Air round a bolted lug in a 35 kV T-connector must see no field. Design the live screen that encloses it. Datum: the centre of the lug's hole; the crossbar runs fore and aft, the leg down.

- Lug, pushed up from below: palm 40 mm across and 16 thick over its pads, barrel 29 mm across from 40 to 101 mm down. Crimping lengthens it by up to 6. The screen must touch the lug, stop it on the axis and turn its palm square to the crossbar.
- Bushing cone in front: 46 mm across at 9.5 mm, growing by 10 in 90. A plug of the same taper enters at the rear; its air pocket round the lug's nut reaches 25.6 mm aft.
- A rubber cable adapter, 62 mm across, comes up the leg to 108 mm and needs a stop.
- Insulation is injected round the screen. Keep within 63 mm across on the crossbar and 81 on the leg.

It sees 200 kV impulses. We make 20,000 a year.

Conductive EPDM takes the lug's voltage by touch and bonds to the insulation. It is pressed on three cores, so there is no gate.

The three ends matter most, because a sharp edge there would concentrate the field. Each is a round bead of 3 mm radius, formed whole in a cup of its core so that no parting line crosses it. The bead lifts its tip off the sliding joint into moulded rubber.

The sleeves reach 33 mm fore and aft, 7 past the nut's air pocket, and are 59 mm across, 6 to 7 mm thick. The leg is 72 mm across outside its 60 mm bore and reaches 129 mm, which covers the adapter's nose by 21.

Inside, two ramps turn the palm into a 17 mm slot and end up touching the barrel's shoulder. A land of 19.25 mm radius stops the palm's 20 mm rim and presses on it. The bore steps from 60 to 50 mm at 108 mm: this stops the adapter and leaves 7 mm below the barrel.

The model, in build123d:

```python
"""Inner screen. The origin is the centre of the lug's hole; +X points fore, to the bushing, and the leg runs down along -Y.

The bores are drawn for the whole connector and run on past this part's ends.
"""

from build123d import *

CONE_TIP_R, CONE_FOOT_R, CONE_L = 23, 28, 90
SHOULDER_R, SHOULDER_L, CONTACT_PROUD = 35, 11, 1.5
SQUEEZE = 0.75  # a side, by which the cones and the palm stretch the rubber
GRIP = 0.5  # a side, by which the bushing's shoulder stretches the bore's front end, beyond this part
PALM_R = 20
PAD_Z = 8
BARREL_END = -101
TIP_X = PAD_Z + CONTACT_PROUD
FOOT_X = TIP_X + CONE_L
FRONT_X, REAR_X = FOOT_X + SHOULDER_L, -97
MOUTH_Y = -245
BORE_R = 30
LEAD_IN = 3
COLLAR_BORE_R, MOUTH_R = SHOULDER_R - GRIP, BORE_R + LEAD_IN / 2
LIP_R, LIP_L = 32, 3  # the rear mouth of the connector's bore, beyond this part
RECESS_R, RECESS_L = 34, 8  # a recess inside that mouth, also beyond this part
SLEEVE_R, SLEEVE_X, THROAT_R, THROAT_Y = 29.5, 33, 26, -32
SCREEN_R, SCREEN_Y, WAIST_R, WAIST_Y = 36, -129, 31, -46
BEAD, BEAD_DIP = 3, 0.4  # its ends are full round, and leave each bore at a shallow angle
CHAMBER_R, SEAT_Y = 25, BARREL_END - 7  # the barrel grows by up to 6 as it is crimped
SLOT_T, SLOT_R, SLOT_Y, RAMP_Y = 2 * PAD_Z + 1, PALM_R + 1, -26, -72  # the ramps end up pressing on the barrel's shoulder
LAND_R, LAND_X = PALM_R - SQUEEZE, 6  # the land stops the palm on the axis and takes its voltage


def cone_r(x):
    """Radius of the type C cone at x; the rear socket mirrors the front one."""
    return CONE_TIP_R + (CONE_FOOT_R - CONE_TIP_R) * (abs(x) - TIP_X) / CONE_L


def profile(*corners, on=Plane.XY):
    """A sketch through its corners; a third number is the radius of that corner."""
    with BuildSketch() as sketch:
        Polygon(*[corner[:2] for corner in corners], align=None)
        for a, b, *radius in corners:
            if radius:
                fillet(sketch.vertices().sort_by_distance((a, b, 0))[0], radius[0])
    return on * sketch.sketch


def sockets():
    """The bore of the crossbar: EN 50181 type C socket in front, then the palm's land, the plug's socket and the rear mouth."""
    tip, seat, lip = CONE_TIP_R - SQUEEZE, REAR_X + RECESS_L, REAR_X + LIP_L
    with BuildPart() as part:
        revolve(profile(
            (REAR_X, 0), (FRONT_X, 0), (FRONT_X, COLLAR_BORE_R), (FOOT_X, COLLAR_BORE_R, 1),
            (FOOT_X, CONE_FOOT_R - SQUEEZE, LEAD_IN), (TIP_X, tip),
            (PAD_Z, tip), (LAND_X, LAND_R), (-LAND_X, LAND_R), (-PAD_Z, tip),
            (-TIP_X, tip), (seat, cone_r(seat) - SQUEEZE),
            (seat, RECESS_R), (lip, RECESS_R), (lip, LIP_R), (REAR_X, LIP_R)), Axis.X)
    return part.part


def leg_bore():
    """The bore of the leg: cable entry, seat for the adapter, and a lug chamber whose two ramps steer the palm into its slot."""
    with BuildPart() as part:
        revolve(profile(
            (0, 0), (0, MOUTH_Y), (MOUTH_R, MOUTH_Y), (BORE_R, MOUTH_Y + LEAD_IN, 4), (BORE_R, SEAT_Y),
            (CHAMBER_R, SEAT_Y), (CHAMBER_R, WAIST_Y), (SLOT_R, SLOT_Y), (SLOT_R, 0)), Axis.Y)
        ramp = profile((SLOT_T / 2, 0), (SLOT_T / 2, SLOT_Y, 8), (CHAMBER_R + 1, RAMP_Y), (CHAMBER_R + 1, 0))
        extrude([*ramp.faces(), *ramp.mirror(Plane.YZ).faces()], CHAMBER_R + 1, both=True, mode=Mode.SUBTRACT)
    return part.part


def screen_form():
    """The inner screen's outside; at each of its three ends a round bead lifts it off the sliding joint."""
    root, heel, swell = SLEEVE_X - BEAD - 1, SCREEN_Y + BEAD + 1, SEAT_Y + 6
    under = cone_r(root) - SQUEEZE - BEAD_DIP
    end = [(root, 0), (root, under), (SLEEVE_X, under, BEAD), (SLEEVE_X, SLEEVE_R, BEAD)]
    with BuildPart() as part:
        revolve(profile(*end, *[(-x, *rest) for x, *rest in reversed(end)]), Axis.X)
        revolve(profile(
            (0, 0), (0, heel), (BORE_R - BEAD_DIP, heel), (BORE_R - BEAD_DIP, SCREEN_Y, BEAD), (SCREEN_R, SCREEN_Y, BEAD),
            (SCREEN_R, swell, 20), (WAIST_R, swell + 15, 20), (WAIST_R, WAIST_Y, 16), (THROAT_R, THROAT_Y, 5), (THROAT_R, 0)), Axis.Y)
    return part.part


with BuildPart() as part:
    add(screen_form())
    add([sockets(), leg_bore()], mode=Mode.SUBTRACT)

result = part.part
```
